A depth camera sends out light through one eye and receives it through another. Behind a window, light can leak sideways from the first to the second and blind it. Stop that leak.
- The camera's nose is flat, 20 × 9 mm with round ends.
- Its two eyes are 6 mm across, 5.5 mm either side of the middle.
- The window is a flat acrylic sheet, 1 mm in front of the nose. That gap varies a little from one robot to the next.
- Neither eye's view may be covered, and the window must not be scratched or pushed off its glue.
- It is fixed to the nose once the camera is in place, before the window goes on.
- Needed: 20 a year.

The gap must be filled although it varies, and with hardly any force, so the part is soft foam. At 1.5 mm thick it is squeezed by a third in the 1 mm gap, and still touches the glass if the gap grows by a few tenths.

The outline follows the nose with 1 mm added all round, 22 × 11 mm, so that small errors in gluing do not uncover an edge. Two 7 mm holes leave 0.5 mm round each eye. Between them stands a web 4 mm wide, which is the part that blocks the light; the outer rim is 2 mm wide and keeps stray light out from the sides.

It is laser-cut from sheet, which handles such narrow webs without a die.

The model, in build123d:

```python
"""Camera gasket."""

from build123d import *

SIDES = (-1, 1)
CAMERA_NOSE = (20, 9)
CAMERA_EYES = [(s * 5.5, 0) for s in SIDES]
HOOD_FOAM = 1.5


def circles(points, d, plane=Plane.XY):
    with BuildSketch(plane) as s:
        with Locations(*points):
            Circle(d / 2)
    return s.sketch


def camera_nose(grow=0, centre=(0, 0)):
    with BuildSketch() as s:
        with Locations(centre):
            SlotOverall(CAMERA_NOSE[0] + 2 * grow, CAMERA_NOSE[1] + 2 * grow)
    return s.sketch


with BuildPart() as p:
    extrude(camera_nose(1), HOOD_FOAM)
    extrude(circles(CAMERA_EYES, 7), HOOD_FOAM, mode=Mode.SUBTRACT)

result = p.part
```
